Behind the plastic skin of a sweeper stands a 2 mm mild-steel side frame with an opening for each steered front wheel. Design the lining that stiffens the edge of this opening and turns back stones and spray. Two per machine, 200 a year.

Take heights from the ground and lengths from the axle's middle. The opening's edge runs from 208 mm out at 125 mm high, to 191 at 288, to 133 at 351, and straight across the top. The lining goes on the frame's inner face.

The tyre is 310 mm in diameter. Steering carries it to 185 mm fore and aft. When the axle rocks to its hard stop, the tyre's top reaches 346 mm high at the frame. The chassis rail's underside is at 400 mm.

Stones and tyre spray call for steel here, and S235 welds to the frame and shares its coating. One 2 mm strip, 46 mm deep, is laser cut and folded with four bends, two of 37° and two of 47°. Straight facets need only a press brake, where a round arch would need rolling.

The strip follows the opening a few millimetres outside its edge: 212 mm out at the foot, 195 at 290 mm high, 135 at 355. That step leaves a ledge of frame for the weld, and keeps the weld off the cut edge.

Its top, at 355 mm, clears the tyre by 9 mm at the hard stop. At axle height it stands about 209 mm out, 24 mm beyond the steered tyre.

The model, in build123d:

```python
"""Arch liner. x runs along the machine from the axle's middle, y up from the ground, z outward from the frame's inner face."""

from build123d import *

BEND_R = {1.5: 2, 2: 2, 3: 4, 4: 5, 6: 8}  # inside bend radius by thickness
THIN = 2
LINER_Z = 355


def outline(corners):
    """A sketch through corners (u, v), or (u, v, radius) where one is rounded."""
    turning = sum(a[0] * b[1] - a[1] * b[0] for a, b in zip(corners, [*corners[1:], corners[0]]))
    with BuildSketch() as sketch:
        Polygon(*[c[:2] for c in (corners if turning > 0 else corners[::-1])], align=None)
        for u, v, *radius in corners:
            if radius:
                fillet(sketch.vertices().sort_by_distance((u, v, 0))[0], radius[0])
    return sketch.sketch


def both_sides(half):
    """The corners of an outline that is symmetric about u = 0, from those of one half."""
    return [*half, *[(-u, *rest) for u, *rest in half[::-1]]]


def beside(path, distance):
    """The polyline that runs at a distance to the left of a path."""
    ways = [(Vector(b) - Vector(a)).normalized() for a, b in zip(path, path[1:])]
    lefts = [Vector(-way.Y, way.X) for way in ways]
    mitres = [(a + b) / (1 + a.dot(b)) for a, b in zip([lefts[0], *lefts], [*lefts, lefts[-1]])]
    return [tuple(Vector(point) + mitre * distance)[:2] for point, mitre in zip(path, mitres)]


def bent(path, t, radius=None):
    """The section of a bent sheet that lies to the left of a path."""
    radius = radius or BEND_R[t]
    near, far = list(path), beside(path, t)
    for k, (a, b, c) in enumerate(zip(path, path[1:], path[2:]), 1):
        turns_left = (Vector(b) - Vector(a)).cross(Vector(c) - Vector(b)).Z > 0
        near[k] = (*near[k], radius + t * turns_left)
        far[k] = (*far[k], radius + t * (not turns_left))
    return outline(near + far[::-1])


def pad(sketch, plane, start, end, mode=Mode.ADD):
    """Extrudes a sketch in the part being built, between two distances from its plane."""
    extrude(plane.offset(start) * sketch, amount=end - start, dir=plane.z_dir, mode=mode)


PLAN = Plane.XY


def liner_path(x, less=0):
    half = [(-212 + less, 125), (-195 + less, 290 - less / 2), (-135 + less / 2, LINER_Z - less)]
    return [(x + u, z) for u, z in both_sides(half)]


with BuildPart() as liner:
    pad(bent(liner_path(0), THIN), PLAN, -46, 0)

result = liner.part
```
